- Spins under a small motor and throws crop spray outward as fine drops.
- Datum: the flat underside of the motor's housing, 78 mm across. Heights are measured down from it.
- Shaft: 4 mm, with an M4 thread from 13 to 22 mm down. Its collar is 7.5 mm in diameter with two flats 5 mm apart, and ends 9 mm down.
- An M4 lock nut and 0.8 mm washer go on from below.
- Feed: up to 2 litres a minute, dripping from a point 26 mm off the axis.
- Speed: 8,500 rpm when fed, 12,000 rpm when dry. The motor can give the liquid about 45 W.
- Pesticides, grit, and knocks from stubble.
- 600 a year.

Drop size depends on rim speed, and the motor's power limits it. At 82 mm diameter and 8,500 rpm the rim runs at 36.5 m/s, and 0.0333 kg/s takes 44 W, just within what the motor gives.

Acetal is light, tough and little affected by most sprays. Turning keeps the disc round and balanced. Even at 12,000 rpm its own pull is only about 3 N/mm².

The top lies 3 mm under the housing. A well 2 mm deep and 62 mm wide catches the feed at 26 mm radius. From there 36 grooves, 2 x 2 mm, lead over the rim and split the flow evenly.

Under the well the hub is 10 mm thick, and the disc tapers to 5 mm at the rim. A slot 5.05 mm wide and 4 mm deep takes the collar's flats, so they drive the disc and the nut only has to hold it up.

The model, in build123d:

```python
"""Spray disc. z points up from its top face, which lies 3 mm under the housing."""

from build123d import *

DISC_D = 82
DISC_H = 17
DISC_GROOVES = 36
CUT = Mode.SUBTRACT


def outline(points, r=0):
    """A closed polygon, its corners rounded by r."""
    turning = sum(a[0] * b[1] - a[1] * b[0] for a, b in zip(points, points[1:] + points[:1]))
    with BuildSketch() as s:
        Polygon(*(points if turning > 0 else points[::-1]), align=None)
        if r:
            fillet(s.vertices(), r)
    return s.sketch


def span(u0, u1, v0, v1, r=0):
    return outline([(u0, v0), (u1, v0), (u1, v1), (u0, v1)], r)


def rectangle(w, h, r=0):
    return span(-w / 2, w / 2, -h / 2, h / 2, r)


def pad(plane, sketch, start, end, mode=Mode.ADD):
    return extrude(plane.offset(start) * sketch, end - start, dir=plane.z_dir, mode=mode)


def pad_z(sketch, start, end, mode=Mode.ADD):
    return pad(Plane.XY, sketch, start, end, mode)


def turned(profile, mode=Mode.ADD):
    """A profile of (radius, z) revolved about z."""
    return revolve(Plane.XZ * outline(profile), Axis.Z, mode=mode)


DISC_UNDERSIDE = [(27, 5 - DISC_H), (DISC_D / 2, -5), (DISC_D / 2, 0)]
DISC_WELL_R, DISC_WELL, DISC_GROOVE = 31, 2, 2
COLLAR_D, COLLAR_FLATS, COLLAR_SINK = 7.5, 5, 4  # the flats of the shaft's collar drive the disc, and a nut holds it up against the collar


def collar_slot():
    return rectangle(COLLAR_D + 4, COLLAR_FLATS + 0.05, 2)


with BuildPart() as p:
    turned([(2.05, 5 - DISC_H), *DISC_UNDERSIDE, (DISC_WELL_R, 0), (DISC_WELL_R, -DISC_WELL), (2.05, -DISC_WELL)])
    pad_z(Sketch([Rot(0, 0, 360 * k / DISC_GROOVES) * span(28, 44, -DISC_GROOVE / 2, DISC_GROOVE / 2).face() for k in range(DISC_GROOVES)]), -DISC_WELL, 0, CUT)
    pad_z(collar_slot(), -DISC_WELL - COLLAR_SINK, 0, CUT)

result = p.part
```
